This part joins the welded column of a panel router to its four guide blocks and carries the drive gearbox; 60 are needed a year. From the pinion's axis as datum, x along the bed and z up, the blocks are centred at x = -30 and 480, z = -230 and 175, each with M8 screws on a 50 mm square; the column's side walls stand at x = 140 and 440, and two 12 mm gussets, at z = -232 and 228, tie the plate to the near one; the 115 mm square gearbox hangs on a 200 mm plate with M10 screws on a 170 mm square, needs about 1 mm of shift to set the gear mesh, and should come out along the bed without lifting the column; two M12 sensors sit at x = 490, z = -110 and -150; an oil distributor is held by M6 screws at x = 213 and 277, z = -30, and its supply line passes a 13 mm hole at x = 325, z = -30. A block pushes or pulls with up to 7 kN, and end buffers limit the part to x = -118 to 538.

The column is welded, so this is S235 plate, laser-cut to 640 x 520 mm. The face for the blocks is milled only after the column is welded on, since the heat would pull it out of flat.

The near blocks sit 170 mm outside the column's wall and bend the plate there. Even without the gussets, at 24 mm thickness: 2 x 7000 N x 170 / (520 x 24² / 6) = 48 MPa.

For the gearbox I cut a slot 134 mm high, open at the near edge, instead of a closed hole. The gearbox plate bridges it, so with four screws out the drive slides away along the bed. Those screws pass 13.5 mm holes, which let an M10 shift by 1.7 mm to set the mesh.

Two 7.98 mm holes take pressed 8 mm pins, against which the lower blocks are pushed to square the column. All corners, also those of the slot, have 15 mm radii.

The model, in build123d:

```python
"""Carriage plate, about its middle: x runs along the bed, y up, and z = 0 lies on the guide blocks. The pinion's axis is at (-215, 20)."""

from collections import Counter, namedtuple
from build123d import *

CENTRE = [(0, 0)]


def grid(dx, dy, x=0, y=0):
    """The four corners of a rectangle about (x, y)."""
    return [(x + i * dx / 2, y + j * dy / 2) for i in (-1, 1) for j in (-1, 1)]


def row(pitch, count, x=0, y=0):
    """Points along the first axis, centred on (x, y)."""
    return [(x + pitch * (k - (count - 1) / 2), y) for k in range(count)]


def shifted(points, x=0, y=0):
    return [(u + x, v + y) for u, v in points]


def around(points, pattern):
    """The pattern at each of the points."""
    return [spot for point in points for spot in shifted(pattern, *point)]


CLEAR = {3: 3.4, 4: 4.5, 5: 5.5, 6: 6.6, 8: 9, 10: 11, 12: 13.5}
EDGE_BREAK = 0.3  # laser-cut edges that a hand can meet are broken with a hand tool before bending or welding
Guide = namedtuple("Guide", "w h seat screw pitch block_w block_h block_l under holes thread")
GUIDE_35 = Guide(34, 29, 17, 8, 80, 70, 55, 112, 7.5, 50, 13)
DATUM_D = 8
DATUM_HOLE = 7.98
X_RAIL_Z = (180, 585)
SENSOR_D = 12
X_SENSOR_Y, X_SENSOR_Z = 3130, (300, 260)  # the limit switch, then the slow-down switch
CARRIAGE_Y = 2855
CARRIAGE_Z = 390
CARRIAGE = (640, 520, 24)
X_BLOCKS = [point for z in X_RAIL_Z for point in row(510, 2, 10, z - CARRIAGE_Z)]
X_DATUMS = [(y, z + (GUIDE_35.block_w + DATUM_D) / 2) for y, z in X_BLOCKS[:2]]
PINION_AT = (-215, 410 - CARRIAGE_Z)
MOTOR_PLATE_HOLES = grid(170, 170)
REDUCER_SLOT = 134
DISTRIBUTOR_HOLES = row(64, 2)
OIL_HOLE = 13
X_DISTRIBUTOR_AT = (30, -10)
X_OIL_HOLE = (110, -10)


def top(z):
    return Pos(0, 0, z)


def boss(d, z0, z1, points=CENTRE, face=Location(), mode=Mode.ADD):
    with Locations(*[face * Pos(u, v, (z0 + z1) / 2) for u, v in points]):
        Cylinder(d / 2, abs(z1 - z0), mode=mode)


def holes(face, points, d, depth):
    boss(d, -depth, 0, points, face, Mode.SUBTRACT)


def break_edges(part, thickness):
    """Both rims of the outline and the windows of a plate or a bent sheet."""
    cut = [face for face in part.faces() if face.area < thickness * face.outer_wire().length / 2 and not any(edge.is_closed and edge.radius < 100 for edge in face.edges())]
    count = Counter(edge for face in cut for edge in face.edges() if abs(edge.length - thickness) > 0.001)
    chamfer([edge for edge, faces in count.items() if faces == 1], EDGE_BREAK)


thickness = CARRIAGE[2]
with BuildPart() as part:
    with BuildSketch() as sketch:
        Rectangle(*CARRIAGE[:2])
        with Locations((PINION_AT[0] + REDUCER_SLOT / 2, PINION_AT[1])):
            Rectangle(CARRIAGE[0], REDUCER_SLOT, align=(Align.MAX, Align.CENTER), mode=Mode.SUBTRACT)
        fillet(sketch.vertices(), 15)
    extrude(amount=thickness)
    holes(top(thickness), shifted(MOTOR_PLATE_HOLES, *PINION_AT), CLEAR[12], thickness)  # wide, to set the mesh
    holes(top(thickness), around(X_BLOCKS, grid(GUIDE_35.holes, GUIDE_35.holes)), CLEAR[8], thickness)
    holes(top(thickness), [(X_SENSOR_Y - CARRIAGE_Y, z - CARRIAGE_Z) for z in X_SENSOR_Z], SENSOR_D, thickness)
    holes(top(thickness), X_DATUMS, DATUM_HOLE, thickness)
    holes(top(thickness), shifted(DISTRIBUTOR_HOLES, *X_DISTRIBUTOR_AT), 6, thickness)
    holes(top(thickness), [X_OIL_HOLE], OIL_HOLE, thickness)
    break_edges(part, thickness)

result = part.part
```
